The leg of a gantry carries one end of its beam. This part closes the leg's top and forms the joint. The datum is the middle of the beam's foot.

- Below: a welded tube, 300 x 100 mm with 5 mm walls, its middle at x = -80, y = 0.
- Above: the beam's foot, 136 x 180 mm, the long way across the tube. It has M12 threads at (±45, ±72) and a 10 mm dowel hole at (0, -72).
- The beam must be turned slightly about the dowel until it is square, then clamped.
- The joint face must be flat after welding, 14.5 mm above the tube's end.
- Five cables, 4 to 7 mm thick, pass from tube to beam.
- Load: 1.2 kN down, and 450 N lengthwise from a drive 0.65 m below.
- 30 a year.

The foot is wider than the leg, and that solves access: bolts at y = ±72 lie 22 mm outside the tube's faces, so they go up from below. The plate is a flag shape. It is 180 mm wide under the foot and narrows to 112 mm over the rest of the tube, with a margin of 6 to 8 mm for the weld.

The lengthwise force makes 450 x 0.65 = 293 Nm at the joint. Over bolts 90 mm apart, two on each side, that is 1.6 kN a bolt, light for M12.

I cut it by laser from 15 mm S235 and face it to 14.5 mm after welding, which removes the distortion. Four holes of 13.5 mm give the bolts room while the beam turns. The dowel hole is left out of the laser's cut, then drilled and reamed to 9.98 mm after the facing, so the pin stays tight here. A 40 mm hole in the middle passes the cables. The plate is painted with the leg, but its joint face and dowel hole are masked and stay bare.

CAD program (CadQuery, mm):

```python
"""Leg head."""

import cadquery as cq

CLEAR = {3: 3.4, 4: 4.5, 5: 5.5, 6: 6.6, 8: 9, 10: 11, 12: 13.5}  # ISO 273 medium
WALL = 6
FLANGE = 15


def grid(first, second):
    return [(a, b) for a in first for b in second]


FAR_X = -3870
LEG_L = 300
LEG_W = 100
LEG_AT = (-150, -24)
BEAM = 160
BEAM_X = -3860
JOINT_T = FLANGE - 0.5  # the four plates that join beam and trucks are faced after welding, so all four wheels bear
BEAM_MID = -BEAM / 2
FAR_BOLTS, FAR_DOWELS = grid((-45, 45), (-72, 72)), [(0, -72)]  # one dowel a foot: the beam turns on them until it is square, then the bolts hold it
DOWEL_TIGHT = 9.98

FAR_FOOT = (BEAM_X + BEAM_MID - FAR_X, LEG_AT[1])
t = JOINT_T

x0, half = LEG_AT[0] - FAR_FOOT[0] - LEG_L / 2 - WALL, LEG_W / 2 + WALL

tongue = (
    cq.Workplane("XY")
    .center(x0 / 2, 0)
    .rect(-x0, 2 * half)
    .extrude(t)
    .edges("|Z and <X")
    .fillet(5)
)

part = (
    cq.Workplane("XY")
    .rect(156, 180)
    .extrude(t)
    .edges("|Z")
    .fillet(5)
    .union(tongue)
    .edges("|Z")
    .edges(cq.selectors.BoxSelector((-79, -half - 1, -1), (-77, half + 1, t + 1)))
    .fillet(8)
)

result = (
    part.faces(">Z")
    .workplane(origin=(0, 0, t))
    .pushPoints(FAR_BOLTS)
    .hole(CLEAR[12])
    .pushPoints(FAR_DOWELS)
    .hole(DOWEL_TIGHT)
    .pushPoints([(0, 0)])
    .hole(40)
)
```
